A service robot's column stands on a welded foot of two cross tubes, 25 mm square, whose facing sides are 225 mm apart; bolts hold their undersides on a deck. This member joins them along the middle and carries the column, a 25 x 40 mm tube with its long side fore and aft. The column's rear face is flush with the rear cross tube's front side. From the load on its full trays alone it brings down 294 N and a forward moment of 73 N m about its own centre; the weight of the trays, arms and upper body comes on top. Struts help in service, but the member should hold without them. The frame is welded all round and then powder-coated in an oven. One is needed for each of 150 robots a year.

The forward moment lifts the rear cross tube and presses on the front one. With the supports 250 mm apart, the front takes (73 + 294 x 0.0325) / 0.25, about 330 N. Just ahead of the column, 197 mm from that support, the member bends with 65 N m.

Square tube of 25 x 25 x 1.5 mm, with its rounded corners, has a section modulus of about 970 mm³, so the stress is 67 MPa, low for S235. The weight of the trays, arms and upper body adds to this, but even twice the load would give 134 MPa, against a yield point of 235 MPa. It matches the cross tubes in height, so the foot lies flat, and the column in width. Both ends are sawn square, and the length is the 225 mm gap.

Welding closes the ends. Trapped air would blow through the last weld and expand in the oven, so a 10 mm hole goes through the upper and lower walls, 12.5 mm from the rear end. It lies under the column and vents that too.

CAD program (build123d, mm):

```python
"""Foot spine, drawn on end: z = 0 is its rear end, Z runs forward and Y is up."""

from build123d import *

def four(x, y):
    return [(x, y), (-x, y), (-x, -y), (x, -y)]


def moved(places, *centres):
    """A pattern of holes, repeated at each centre."""
    return [(cx + x, cy + y) for cx, cy in centres for x, y in places]


DECK_Y = -100
DECK = (0, DECK_Y)
PILLARS = moved(four(112, 125), DECK)
TUBE = 25
TUBE_WALL = 1.5
TUBE_R = 3
VENT = 10
SPINE_LONG = PILLARS[0][1] - PILLARS[-1][1] - TUBE


def box_tube(long, deep=TUBE):
    with BuildPart() as tube:
        with BuildSketch():
            RectangleRounded(TUBE, deep, TUBE_R)
            RectangleRounded(TUBE - 2 * TUBE_WALL, deep - 2 * TUBE_WALL, TUBE_R - TUBE_WALL, mode=Mode.SUBTRACT)
        extrude(amount=long)
    return tube.part


SPINE_VENT = PILLARS[0][1] - TUBE / 2  # under the column, from the spine's rear end

with BuildPart() as tube:
    add(box_tube(SPINE_LONG))
    with Locations(Plane((0, 0, SPINE_VENT), z_dir=(0, 1, 0))):
        Hole(VENT / 2)

result = tube.part
```
